The rotor of a servo motor is balanced by drilling metal away at both ends of its magnet core, and this ring supplies that metal. It also gives the magnets an end face to be glued against.
- Sits on a steel shaft, 16.03 mm js6, and must stay tight up to 100 K above room temperature.
- At the front it lies between an 18 mm shaft collar and the core, which are 3 mm apart.
- The core is 22 mm across flats; the magnets on it reach 27.8 mm across.
- Around it is a fixed bore of 29.2 mm.
- It must not short-circuit the magnets' flux.
- Speed 1500 rpm.
- Two per motor, 20,000 a year.

A steel ring against the magnets' ends would carry their flux across from pole to pole, so the ring is non-magnetic. Brass is also dense, which makes each drilled hole count: 3 mm across and 2 mm deep at a radius of 11 mm, it removes 0.12 g, or 1.3 g mm. C360 turns and drills cleanly from bar.

The ring is 3 mm long and 27.6 mm across. That backs nearly the whole end of each magnet but stays just below its crown, and leaves 0.8 mm to the fixed bore.

The bore is 16 JS7, so it is 0.015 to 0.045 mm tight on the shaft. Brass grows more than steel: (20.5 − 11.5) × 10⁻⁶ × 16 × 100 = 0.014 mm. The loosest pair only just keeps its grip when hot. Chamfers of 0.3 mm lead it onto the shaft. Both ends are alike, so it can't be fitted the wrong way round.

CAD program (CadQuery, mm):

```python
"""Balance ring."""

import cadquery as cq

CORE_BORE = 16
BALANCE_D = 27.6
BALANCE_T = 3


def plain_ring(bore, outside, length, edge):
    return (
        cq.Workplane("XY")
        .circle(outside / 2)
        .circle(bore / 2)
        .extrude(length)
        .faces("<Z or >Z")
        .edges()
        .chamfer(edge)
    )


BALANCE_RING = (CORE_BORE, BALANCE_D, BALANCE_T, 0.3)  # bore, outside, length, chamfer

result = plain_ring(*BALANCE_RING)
```
